Forty times a year we need the outer half of a left-hand mecanum wheel of 101.5 mm rolling radius. From the wheel's axis and middle plane: its back lies at 0 on the matching inner half, a 27.94 mm hub spigot rises 3.5 mm into it, and three M8 screws clamp it on a 47.5 mm circle. It holds the outer ends of twelve rollers whose axes pass 87.5 mm from the wheel's axis at 45 degrees, outer ends turned clockwise as seen from outside. Each support must start 37.5 mm along the axis from the roller's middle and seat about 7 mm of a 6 mm axle at full diameter; the axle has an M3 thread in its end and must come out for service. One roller may carry 930 N, and driving pushes it along its axle with 418 N. Floors may be wet.

Twelve skewed supports on a dish would be slow to mill, and 40 a year do not repay a die, so I sand-cast the plate in A356 and machine only the working faces. The mould parts through the middle of the lugs, 30 mm from the wheel's middle plane, with draft both ways.

A 6 mm floor takes the hub, with a 28 mm bore and three 8.2 mm holes. From there a dish rises to the lugs. Each lug is 10 mm thick and stands on a buttress. Even without that, the driving thrust gives 418 N × 21.5 mm over about 190 mm³, or 47 MPa. The lug tips stay 2 mm inside the rolling radius.

The axle's seat is a blind 6.1 mm hole from the roller's side. A 3.2 mm hole from outside lets an M3 screw hold the axle, while the seat carries the load. The drill point's cone centres the axle's end.

The part in CadQuery (millimetres):

```python
"""Outer plate LH."""

from math import radians, sin, tan
import cadquery as cq

CLEAR = {3: 3.2, 4: 4.5, 5: 5.5, 6: 6.6, 8: 9, 10: 11}
WHEEL_R = 101.5
ROLLERS = 12
ROLLER_R = 14
ROLLER_AT = WHEEL_R - ROLLER_R
AXLE_D = 6
LUG_GAP, LUG_T, LUG_R = 75, 10, 6.9
AXLE_SEAT = 7
LUG_Z = round((LUG_GAP + LUG_T) / 2 * sin(radians(45)), 2)  # the middle of the lugs, where the casting is parted
DISH_FLOOR, DISH_FOOT_R, DISH_FLOOR_R, DISH_KNEE, DISH_LIP, DISH_HEEL, RIM_R = 6, 36, 34, (60, 23), (66, 37.5), (77.3, 26), 77.5
SPIGOT_D = 28
BOLT_CIRCLE = 47.5

hand = -1


def lug():
    """A lug square to its roller and the buttress behind it, drafted both ways from the parting."""
    axle = cq.Plane(origin=(ROLLER_AT, 0, 0), xDir=(1, 0, 0), normal=(0, hand, 1))
    finger = cq.Plane(origin=(ROLLER_AT, hand * LUG_Z, LUG_Z), xDir=(0, hand, 1), normal=(0, 1, -hand))
    reach = ROLLER_AT - 66

    def nose(a):
        return LUG_R * sin(radians(90 - a)), LUG_R * sin(radians(a))

    body = (
        cq.Workplane(finger)
        .moveTo(0, -reach)
        .lineTo(LUG_R, -reach)
        .lineTo(LUG_R, 0)
        .threePointArc(nose(40), nose(80))
        .lineTo(0, nose(80)[1])
        .close()
        .revolve(360, (0, 0, 0), (0, 1, 0))
    )
    body = body.intersect(cq.Workplane(axle).workplane(offset=LUG_GAP / 2).rect(60, 60).extrude(LUG_T))

    buttress = [(66, LUG_Z + 1), (82, LUG_Z + 1), (82, LUG_Z + 2.5), (78.5, LUG_Z + 7.8), (54, 51), (53, 48)]
    body = body.union(
        cq.Workplane("XY", origin=(0, 0, LUG_Z))
        .polyline([(x, hand * y) for x, y in buttress])
        .close()
        .extrude(3.5, both=True, taper=5)
    )

    seat_d, seat_depth = AXLE_D + 0.1, AXLE_SEAT - 0.1
    screw = cq.Workplane(axle).workplane(offset=LUG_GAP / 2 + AXLE_SEAT).circle(CLEAR[3] / 2).extrude(LUG_T - AXLE_SEAT)
    seat = cq.Workplane(axle).workplane(offset=LUG_GAP / 2).circle(seat_d / 2).extrude(seat_depth)
    # the axle's end centres itself in the cone of the drill's point
    point = cq.Solid.makeCone(
        seat_d / 2, 0, seat_d / 2 / tan(radians(59)),
        pnt=axle.toWorldCoords((0, 0, LUG_GAP / 2 + seat_depth)), dir=axle.zDir,
    )
    return body.cut(screw).cut(seat).cut(cq.Workplane(obj=point))


def wheel_casting():
    """The dished plate with its lugs."""
    profile = (
        cq.Sketch()
        .polygon([(0, 0), (DISH_FOOT_R, 0), DISH_HEEL, (RIM_R, LUG_Z), (RIM_R - 0.5, DISH_LIP[1]), DISH_LIP, DISH_KNEE,
                  (DISH_FLOOR_R, DISH_FLOOR), (0, DISH_FLOOR), (0, 0)])
        .vertices(cq.selectors.NearestToPointSelector((*DISH_LIP, 0)))
        .fillet(3)
        .reset()
        .vertices(cq.selectors.NearestToPointSelector((*DISH_KNEE, 0)))
        .fillet(6)
        .reset()
    )
    casting = cq.Workplane("XZ").placeSketch(profile).revolve(360, (0, 0, 0), (0, 1, 0))
    one = lug()
    for k in range(ROLLERS):
        casting = casting.union(one.rotate((0, 0, 0), (0, 0, 1), k * 360 / ROLLERS))
    return casting


spigot = cq.Workplane("XY").circle(SPIGOT_D / 2).extrude(DISH_FLOOR)
wheel_bolts = cq.Workplane("XY").polarArray(BOLT_CIRCLE / 2, 0, 360, 3).circle(8.2 / 2).extrude(DISH_FLOOR)

result = wheel_casting().cut(spigot).cut(wheel_bolts)
```
